- Keeps a turret from lifting out of its collar, and carries the roller by which the turret is stopped.
- Datum: turret axis; z = 0 at the underside of the turret's base plate; angles from the outlet, anticlockwise from above.
- Screws of 2.9 mm come from below at radius 52.5 mm, at 40, 118, 180, 242 and 320°.
- Fixed collar: bore radius 58.5 mm, z = -0.6 to -3.1. Below it the housing's inside is at radius 64.6 mm.
- Roller pin: 2 mm, radial, at -83°, z = -46.9. The roller starts at radius 60.15 mm.
- Fixed parts leave radius 53 to 61 mm free for whatever holds the pin.
- Load on the roller: 1 N steady, and blows of 20 N along its path.
- Works in pool water with sand.
- Make 30,000 a year.

The roller hangs 47 mm under the base plate, so the piece becomes a flat ring with one long arm. The ring's flange, 2.3 mm thick, reaches to radius 62.5 mm and catches under the collar with 0.5 mm of play. A rim inside the collar and five posts carry it up to the base plate, and a 4 mm rib stiffens it from below.

The arm tapers from about 15 mm at its root to 8 mm at the tip, so it gives like a spring when the turret is stopped. A 20 N blow at 41 mm makes 820 N mm, about 4 MPa at the root. Polycarbonate suits repeated blows, but not at a notch: sharp corners where the arm meets the flange and the rib's underside would raise the 4 MPa there about threefold, to 12 MPa or more. A radius of 1 mm in these corners brings this down to about 8 MPa. The rib's sides meet the arm in short upright corners, which stay sharp: they run along the arm, as the bending stress does, and hardly raise it. The ring is moulded with an upright draw, and the pin's cross hole is drilled in a jig afterwards, which saves a slide.

The part in CadQuery (millimetres):

```python
"""Stop ring. +X points to the outlet; z = 0 lies 178.9 mm below the datum, so the base plate's underside is at z = BASE_Z."""

import cadquery as cq

DRAFT = 1
RIB_DRAFT = 0.6
CLEAR = {2.9: 3.2, 3: 3.4, 3.5: 4}  # holes that screws pass through
PIVOT = (-19, 132)
COLLAR_Z = 178.3
COLLAR_BORE = 58.5
BASE_Z = 178.9
POST_R, POST_ANGLES = 52.5, (40, 118, 180, 242, 320)
RING_Z, RING_R, RING_RIB, LUG_ANGLE, LUG_R, LUG_ARM_W = 173, 62.5, (55.8, 58.2, 4), 7, (55, 60), (8, 14)
LUG_PIN = (2, 10)
ROOT = 1  # radius at the root of the lug's arm


def tube(inner, outer, z0, z1):
    return cq.Workplane("XY", origin=(0, 0, z0)).circle(outer).circle(inner).extrude(z1 - z0)


def posts(diameter, draft):
    """Round bosses or holes at the posts: their diameter at RING_Z, narrower at BASE_Z."""
    places = [cq.Location((0, 0, 0), (0, 0, 1), angle) * cq.Location((POST_R, 0, 0)) for angle in POST_ANGLES]
    return (
        cq.Workplane("XY", origin=(0, 0, RING_Z))
        .pushPoints(places)
        .circle(diameter / 2)
        .extrude(BASE_Z - RING_Z, taper=draft)
    )


def arm_section(width, inset):
    depth = LUG_R[1] - LUG_R[0]
    return cq.Sketch().rect(width - 2 * inset, depth - 2 * inset).vertices().fillet(0.8 - inset)


def lug_arm(root, inset=0):
    """The lug: a long, tapered arm, which takes the turret's blow as a spring. A radius runs round its root, on a disc with its underside at z = root."""
    foot = PIVOT[1] - LUG_ARM_W[0] / 2
    arm = (
        cq.Workplane("XY", origin=(0, -(LUG_R[0] + LUG_R[1]) / 2, foot))
        .placeSketch(
            arm_section(LUG_ARM_W[0], inset),
            arm_section(LUG_ARM_W[1], inset - 0.45).moved(cq.Location((0, 0, RING_Z + 1 - foot))),
        )
        .loft(ruled=True)
        .rotate((0, 0, 0), (0, 0, 1), LUG_ANGLE)
        .union(tube(49, RING_R - 0.3, root, RING_Z + 2))
    )
    return (
        arm.edges()
        .filter(lambda e: e.Length() < 20 and abs(e.Center().z - root) < 0.01)  # the disc's own edges are longer
        .fillet(ROOT)
    )


def stop_ring_blank():
    top = COLLAR_Z - 3
    inner, outer, deep = RING_RIB
    ring = (
        cq.Workplane("XZ")
        .polyline([
            (48.5, RING_Z), (inner, RING_Z), (inner + 0.1, RING_Z - deep), (outer - 0.1, RING_Z - deep),
            (outer, RING_Z), (RING_R, RING_Z), (RING_R, top), (COLLAR_BORE - 0.8, top),
            (COLLAR_BORE - 0.9, BASE_Z), (55.4, BASE_Z), (55.3, top), (48.55, top),
        ])
        .close()
        .revolve(360, (0, 0, 0), (0, 1, 0))
    )
    ring = ring.union(posts(7.4, RIB_DRAFT))
    ring = ring.union(lug_arm(RING_Z))  # its disc lies within the flange
    # the same radius under the rib, from a slightly slimmer arm, of which only the radius stands out
    rib_root = lug_arm(RING_Z - deep, 0.02).intersect(tube(inner + 0.1, outer - 0.1, RING_Z - deep - 2, RING_Z - 1))
    ring = ring.union(rib_root)
    return ring.cut(posts(CLEAR[2.9], -DRAFT))


pin_hole = (
    cq.Workplane("XZ", origin=(0, -(LUG_R[0] - 1), PIVOT[1]))
    .circle(LUG_PIN[0] / 2)
    .extrude(LUG_R[1] - LUG_R[0] + 2)
    .rotate((0, 0, 0), (0, 0, 1), LUG_ANGLE)
)

result = stop_ring_blank().cut(pin_hole)
```
